UV lamp boxes on a robot are aimed by hand and then stay put by friction. Each box, about 3 kg, hangs between two fixed supports; this is the support. Its four boxes make 160 pieces a year.

Measure from the post's side face, at the height of the tilt axis:
- The post is 45 mm wide. The slot in the middle of its face holds M6 nuts 30 above and 30 below the axis.
- The tilt axis runs level, parallel to the post's face and 30 out from it. An M8 screw passes through.
- The support's outer side is flush with the post's outer edge, 22.5 from the slot's centre; washers and screw head may stand out.
- On the inner side a friction washer, 28 across, is pressed with 1 kN. It needs flat backing all over.
- On the upper boxes, a 5 mm key must enter a hole in the middle of the post's slot, 53 above the axis, with the support in place.
- It serves left and right, front and rear. Hands touch it.

The support needs a foot on the post and an ear across it: one 3 mm sheet of 5052 with a single bend, laser cut. Tumbling takes off the edges that hands would meet.

The foot is 42 wide and 140 high, with 6.6 mm holes at ±30 for the M6 screws. Another pair at ±53 lets the key through. Only one of them is ever used, but with both the piece is symmetrical top to bottom, so a single part fits every corner.

The ear stands 48 out and tapers from the full 140 to a rounded tip. The 8.3 mm pivot hole at 30 leaves 18 to the tip and nearly 20 to the sloping sides, so the 28 mm washer is backed all round and stays clear of the bend.

The clamping force closes through the ear and doesn't load the foot. The foot carries half the box, about 15 N, and while the box is aimed also the washer's friction: 1 kN x 0.3 x 10 mm, about 3 N m. Even on a lever of only the 60 between the screws, that pulls one of them with 50 N, which is little for an M6. The broad root of the ear spreads these loads over the bend.

CAD program (build123d, mm):

```python
"""Tilt bracket."""

from functools import cache
from build123d import *

PROFILE = 45
CROSS_Z = 1683
UPPER_LAMP_Z = 1630
TILT_T, TILT_H, TILT_FOOT, TILT_REACH, TILT_TIP = 3, 140, 42, 30, (48, 8)
TILT_PITCH, CASSETTE_PITCH = 60, 100  # of this support's screws, clear of the key's hole; the second is for the lamp box's own bracket and shapes nothing here
PIVOT_HOLE = 8.3
CLEAR = {3: 3.4, 4: 4.5, 5: 5.5, 6: 6.6, 8: 9, 10: 11}
Z = Vector(0, 0, 1)
SIDES = (1, -1)


def pierce(plane, d, points, reach=20):
    """Round holes through whatever lies within reach of the plane."""
    with Locations(*[plane.location * Pos(*p) for p in points]):
        Cylinder(d / 2, 2 * reach, mode=Mode.SUBTRACT)


def outline(points, radii=None):
    """A closed sketch through the points; radii maps a point's index to its corner radius."""
    with BuildSketch() as sketch:
        with BuildLine():
            Polyline(*points, close=True)
        make_face()
        for k, radius in (radii or {}).items():
            fillet(sketch.vertices().sort_by_distance((*points[k], 0))[0], radius)
    face = sketch.sketch.face()
    return face if face.normal_at().Z > 0 else -face


def bent(points, t):
    """The section of a sheet that is bent at each corner to a radius of t. The metal lies left of the points' way."""
    path = [Vector(*p) for p in points]
    lefts = [Z.cross(b - a).normalized() for a, b in zip(path, path[1:])]
    mitres = [lefts[0], *((m + n) / (1 + m.dot(n)) for m, n in zip(lefts, lefts[1:])), lefts[-1]]
    other = [p + m * t for p, m in zip(path, mitres)]
    radii = {}
    for k in range(1, len(path) - 1):
        turns_left = lefts[k - 1].cross(lefts[k]).Z > 0
        radii[k], radii[2 * len(path) - 1 - k] = (2 * t, t) if turns_left else (t, 2 * t)
    return outline([(p.X, p.Y) for p in path + other[::-1]], radii)


TILT_SCREWS, CASSETTE_SCREWS = ([(PROFILE / 2, s * pitch / 2) for s in SIDES] for pitch in (TILT_PITCH, CASSETTE_PITCH))


def tilt_bracket(hole, foot_holes):
    h, (reach, tip) = TILT_H / 2, TILT_TIP
    with BuildPart() as bracket:
        extrude(Plane.XZ * bent([(0, reach), (0, 0), (TILT_FOOT, 0)], TILT_T), amount=h, both=True)
        ear = [(-h, -1), (h, -1), (h, 4 * TILT_T), (tip, reach), (-tip, reach), (-h, 4 * TILT_T)]
        extrude(Plane.YZ * outline(ear, {3: 10, 4: 10}), amount=TILT_FOOT, mode=Mode.INTERSECT)
        pierce(Plane.XY, CLEAR[6], foot_holes)
        pierce(Plane.YZ, hole, [(0, TILT_REACH)])
    return bracket.part


@cache
def make_tilt_bracket():
    """The post's face is z = 0, and z points out from it; y runs along the post's height from the tilt axis, x inward from the post's outer edge.
    On the upper boxes, a key enters the post through one of the two outer holes."""
    return tilt_bracket(PIVOT_HOLE, TILT_SCREWS + [(PROFILE / 2, s * (CROSS_Z - UPPER_LAMP_Z)) for s in SIDES])


result = make_tilt_bracket()
```
